Drivers set a damper's compression with this part, by hand, often with wet or oily fingers. It turns 0.15 mm above a flat aluminium face, which is the datum. A 5.95 mm spindle rises to 10.3 mm, and its top 6 mm has a flat 2.3 mm from the axis. In the face are six countersinks at 5.35 mm radius, 60° apart. Two 3 mm balls run over them, each pressed by a spring 2.9 mm across and 8 mm long when fitted, whose upper end must be at 9.6 mm. A groove at 8.9 mm radius, 2.5 mm wide and deep, covers 300°, from the angle of one countersink to that of another, and must limit the turn by means of a bought 2 × 10 mm pin. Seen from above, the spindle's flat must stand 90° clockwise from the pin. Salt spray is normal. 1,200 are needed each year.

For grip I make it 22.5 mm across and 14 mm high, with a diamond knurl. It is turned from 6061 bar and anodised black against salt.

A 6 mm blind bore takes the spindle, and an M4 set screw presses on the flat 7 mm up. Two flat-bottomed pockets, 3.1 mm wide and 9.4 mm deep, hold springs and balls opposite each other, so their push doesn't tilt the knob.

The pin is pressed into a hole at 8.9 mm radius and reaches 2 mm into the 2.5 mm groove, clear of its floor. About 6 mm of it is gripped, since the rim starts 1.8 mm above the hub's face.

The holes are crowded: 0.8 mm of wall remains between spindle bore and pocket, and 1 mm between pocket and pin. They are therefore drilled from one side in one clamping.

CAD program (CadQuery, mm):

```python
"""Knob.

z = 0 is the hub's face, 0.15 mm above the datum.
HOUSING_H, DETENT_Z and STOP_Z count from 17.2 mm below the datum.
"""

import cadquery as cq
from math import cos, radians, sin, sqrt, tan

DETENT_BALL, DETENT_HOLE, SPRING_D, SPRING_WIRE = 3, 3.1, 2.9, 0.5
KNOB_SPRING_L = 8
NEST = sqrt(DETENT_BALL**2 - (SPRING_D - 2 * SPRING_WIRE) ** 2) / 2  # from a spring's end to the centre of its ball
HOUSING_H = 17.2
KNOB_D, KNOB_H, KNOB_HUB_D, KNOB_HUB_H, KNOB_EDGE, KNOB_GAP = 22.5, 14, 15.4, 1.8, 1, 0.15
KNURL_TEETH, KNURL_LEAD, KNURL_DEPTH = 40, 124, 0.3
KNOB_BORE_L = 11
GRUB_D = 4
GRUB_Z = 7
DETENT_R = 5.35
DETENTS = (0, 180)
NOTCH_D = 3.4
DETENT_Z = HOUSING_H - NOTCH_D / 2 + DETENT_BALL / sqrt(2)
KNOB_POCKET = DETENT_Z + NEST + KNOB_SPRING_L - HOUSING_H - KNOB_GAP
STOP_D, STOP_L, STOP_R, STOP_ANGLE, STOP_Z = 2, 10, 8.9, 180, HOUSING_H - 2  # the knob's stop pin
STOP_HOLE = STOP_Z + STOP_L - HOUSING_H - KNOB_GAP
SPINDLE_BORE = 6
KNOB = [(KNOB_HUB_D, 0), (KNOB_HUB_D, KNOB_HUB_H), (KNOB_D - 2 * KNOB_EDGE, KNOB_HUB_H),
        (KNOB_D, KNOB_HUB_H + KNOB_EDGE), (KNOB_D, KNOB_H - KNOB_EDGE), (KNOB_D - 2 * KNOB_EDGE, KNOB_H)]


def polar(radius, angle):
    return radius * cos(radians(angle)), radius * sin(radians(angle))


def turned(outline):
    """Revolves an outline about z."""
    points = [(0, outline[0][1]), *((d / 2, z) for d, z in outline if d), (0, outline[-1][1])]
    return cq.Workplane("XZ").polyline(points).close().revolve(360, (0, 0), (0, 1))


def drilled(d, depth, point=140):
    """A hole up from z = 0 with its drill's point."""
    return turned([(d, 0), (d, depth), (0, depth + d / 2 / tan(radians(point / 2)))])


knob = turned(KNOB).cut(drilled(SPINDLE_BORE, KNOB_BORE_L))

pockets = (
    cq.Workplane("XY")
    .pushPoints([polar(DETENT_R, a) for a in DETENTS])
    .circle(DETENT_HOLE / 2)
    .extrude(KNOB_POCKET)
)
knob = knob.cut(pockets)
knob = knob.cut(drilled(STOP_D, STOP_HOLE).translate((*polar(STOP_R, STOP_ANGLE), 0)))

teeth = [polar(KNOB_D / 2 + (0.2 if k % 2 else -KNURL_DEPTH), 180 * k / KNURL_TEETH)
         for k in range(2 * KNURL_TEETH)]
for hand in (1, -1):  # diamond knurl
    twist = hand * 360 * KNOB_H / KNURL_LEAD
    knurl = cq.Workplane("XY").polyline(teeth).close().twistExtrude(KNOB_H, twist, clean=False)
    knob = knob.intersect(knurl, clean=False)

grub = cq.Workplane("XZ", origin=(0, 0, GRUB_Z)).circle(GRUB_D / 2).extrude(-KNOB_D)
result = knob.cut(grub)
```
